- Drives one of a robot's wrist shafts from a servo motor. Two motors of each arm need one, so 3,000 a year.
- Motor shaft: 24 mm with an 8 mm key 50 long. Measured from the motor's flange, its shoulder is at 25 mm and its end at 86, with an M8 thread in it.
- Mating gears: module 2, 64 teeth, 16 mm wide, 90 mm from the motor's axis. One motor's gear lies at 26 to 42 mm from the flange, the other's at 70 to 86. A third gear of the same size runs between them and must not be touched.
- Ratio 26:64. Torque 11.5 N m rated, 28.7 peak. Runs in grease.
- It comes out with its motor, through a 62 mm hole.

Two tooth positions would suggest two parts. One does both: the 26 teeth sit at one end of a 62 mm sleeve, which goes on either way round. The teeth then lie at 25 to 41 or at 71 to 87 mm and overlap their gear by 15.

The rest of the sleeve is 40 mm in diameter. The other gears' tips reach 66 mm from their axis, so 90 - 66 - 20 leaves 4 mm of air. Over the teeth it measures 56 and passes the 62 hole. On the way to or from the far place the teeth also cross the other two gears, by 28 + 66 - 90 = 4 mm. All have the same module, so they slide through the gaps as long as those gears can be turned by hand: that motor goes in first and comes out last.

The sleeve is 1 mm longer than the shaft beyond its shoulder, so a washer and the M8 screw clamp it endways.

It is turned, broached, hobbed and case-hardened, and the bore is ground. The tooth force at peak is 28.7 / 0.026 = 1,100 N, which gives about 105 MPa at the root.

CAD program (CadQuery, mm):

```python
"""End pinion. z = 0 is the face of its toothed end, which lies 25 mm from the motor's flange, or 87 with the sleeve the other way round."""

import math
import cadquery as cq

BACKLASH = 0.03
KEYS = {5: (5, 3, 2.3), 8: (7, 4, 3.3), 10: (8, 5, 3.3)}  # DIN 6885 width: height, depth in the shaft, depth in the hub


def half_tooth(module, count, r, angle=20, thinner=BACKLASH):
    """Half the angle that an involute tooth takes up at a radius."""
    pitch = module * count / 2
    base = pitch * math.cos(math.radians(angle))
    involute = lambda r: math.sqrt(max(r * r / base**2 - 1, 0)) - math.acos(min(base / r, 1))
    return (math.pi / 2 - thinner / module) / count + involute(pitch) - involute(r)


def tooth_gaps(module, count, width, angle=20):
    """The gaps between hobbed involute teeth; one tooth stands on the +x side."""
    pitch = module * count / 2
    base, root, tip = pitch * math.cos(math.radians(angle)), pitch - 1.25 * module, pitch + module + 0.05
    low = max(base, root)
    middle = 0.55 * low + 0.45 * tip

    def flank(r, side):
        a = side * (math.pi / count - half_tooth(module, count, r, angle))
        return (r * math.cos(a), r * math.sin(a))

    profile = cq.Workplane("XY").moveTo(*flank(root, -1))
    if low > root:
        profile = profile.lineTo(*flank(low, -1))
    profile = (
        profile.threePointArc(flank(middle, -1), flank(tip, -1))
        .threePointArc((tip + 0.3, 0), flank(tip, 1))
        .threePointArc(flank(middle, 1), flank(low, 1))
    )
    if low > root:
        profile = profile.lineTo(*flank(root, 1))
    gap = profile.close().extrude(width).val()
    return cq.Workplane("XY").polarArray(0, 180 / count, 360, count).eachpoint(lambda loc: gap.moved(loc))


SHAFT = 24
SHOULDER = 25
END = 86
KEY_WIDTH = 8
WRIST_MODULE = 2
WRIST_PINION_TEETH = 26
GEAR_WIDTH = 16
WRIST_PINION_LENGTH = END - SHOULDER + 1
HUB = 40
EDGE = 0.6

tips = WRIST_MODULE * (WRIST_PINION_TEETH + 2)

# A turned piece about Z
pinion = (
    cq.Workplane("XY")
    .circle(tips / 2)
    .extrude(GEAR_WIDTH)
    .edges(">Z")
    .chamfer(EDGE)
    .union(cq.Workplane("XY").circle(HUB / 2).extrude(WRIST_PINION_LENGTH))
    .cut(cq.Workplane("XY").circle(SHAFT / 2).extrude(WRIST_PINION_LENGTH))
    .edges("<Z or >Z")
    .chamfer(EDGE)
)

# A broached keyway on the +x side of the bore
keyway = cq.Workplane("XY").box(
    SHAFT / 2 + KEYS[KEY_WIDTH][2], KEY_WIDTH, WRIST_PINION_LENGTH, centered=(False, True, False)
)

result = pinion.cut(keyway).cut(tooth_gaps(WRIST_MODULE, WRIST_PINION_TEETH, GEAR_WIDTH))
```
